Where an 8.8 mm rubber cable enters a splashproof plug, this part grips it against an 80 N outward pull, presses a rubber seal from 7 to 6 mm long, and must not turn with the gland nut and twist the cable. Measured outward from the face of the pressed seal (z = 0), it sits in a 16.1 mm bore that widens to 16.4 mm at its end, z = 10.7 mm, with two opposite slots 3.3 mm wide that start at z = 1 mm and reach 20 mm across. The tightened nut surrounds it with a cone of 14° per side, 13.8 mm across at z = 10.7 mm and 10.3 mm at z = 17.7 mm, on which six ridges, 1.2 mm wide, 0.35 mm high and 60° apart, need gaps to click into so that the nut stays set; 20,000 plugs are built a year.

One injection moulding does all three jobs: a 4 mm long ring presses the seal, two keys stop it turning, and six fingers grip the sheath.

The fingers are moulded in their closed shape, with biting edges 7.7 and 6.6 mm across. The 8.8 mm cable spreads them as it enters, by up to (8.8 - 6.6) / 2 = 1.1 mm each, and the nut's cone brings them back. They are therefore 12.7 mm long and of plain PA6, which bends further than a glass-filled grade. 

The teeth are square on the side facing the plug, so an outward pull catches them and drags the fingers deeper into the cone. Before friction, 80 N gives 80 / tan 14° = 321 N of inward grip.

Slits 1.2 to 1.4 mm wide part the fingers and take the nut's ridges. The 3 mm keys stay 0.7 mm clear of their slots' ends, so the seal gets the full squeeze.

The model, in OpenSCAD:

```openscad
// Gland collet. The cord grip: a keyed ring that presses the seal, and toothed fingers that a pull draws tighter into the nut's cone.
// Here z runs outward from the plug's mouth; the face of the pressed seal, z = 0 in the brief, is at COLLET_Z = 109.3.

$fn = 96;
eps = 0.01;

DRAFT = 1;
PLAY = 0.15;
WALL = 2.2;
CABLE_D = 8.8;  // bought to within 0.3
NUT_END_Z = 129;
COLLAR_Z = 100.3;
SEAT_D = 16;
GLAND_WALL = 3;
SEAL_Z = COLLAR_Z + GLAND_WALL;
SEAL_L = 7;
SEAL_SQUEEZE = 1;
COLLET_Z = SEAL_Z + SEAL_L - SEAL_SQUEEZE;
COLLET_END_Z = NUT_END_Z - GLAND_WALL;
COLLET_BORE = CABLE_D + 1.6;
COLLET_KEY_W = 3;
COLLET_KEY_Z = 111;
FINGER_Z = 113.3;
FINGER_COUNT = 6;
FINGER_SLIT = 1.4;
CONE_D = 10.8;
CONE_ANGLE = 14;
TEETH = [[CABLE_D / 2 - 0.55, 121], [CABLE_D / 2 - 1.1, 124]];  // radius and z of each biting edge

// A rib along x that hangs from z = root.
module rib(length, thickness, root, tip) {
    w = thickness / 2;
    w_tip = w - (root - tip) * tan(DRAFT / 2);
    rotate([90, 0, 90])
        linear_extrude(height = length, center = true)
            polygon([[-w_tip, tip], [w_tip, tip], [w, root], [w, root + eps],
                     [-w, root + eps], [-w, root]]);
}

// A round body about z from corners [radius, z].
module turned(corners) {
    rotate_extrude() polygon(corners);
}

// A corner [radius, z] on the cone in which the nut closes the collet.
function cone(z) = [CONE_D / 2 + (COLLET_END_Z - z) * tan(CONE_ANGLE), z];

outer = SEAT_D / 2 - PLAY;
inner = COLLET_BORE / 2;
r1 = TEETH[0][0];
z1 = TEETH[0][1];
r2 = TEETH[1][0];
z2 = TEETH[1][1];

difference() {
    union() {
        turned([[inner + 0.15, COLLET_Z], [outer, COLLET_Z], [outer + 0.05, FINGER_Z],
                [cone(z1)[0] + 0.4, FINGER_Z], cone(z1), cone(COLLET_END_Z),
                [CABLE_D / 2, COLLET_END_Z], [r2, z2 + 0.5], [r2, z2],
                [r1 - 0.05, z2], [r1, z1], [inner, z1], [inner + 0.1, FINGER_Z]]);
        translate([0, 0, COLLET_KEY_Z])
            linear_extrude(height = FINGER_Z - COLLET_KEY_Z)
                difference() {
                    square([SEAT_D + 2 * WALL - 0.6, COLLET_KEY_W], center = true);
                    circle(r = outer - 1);
                }
    }
    for (i = [0 : FINGER_COUNT / 2 - 1])
        rotate([0, 0, 90 + i * 720 / FINGER_COUNT])
            rib(SEAT_D, FINGER_SLIT, COLLET_END_Z, FINGER_Z);
}
```
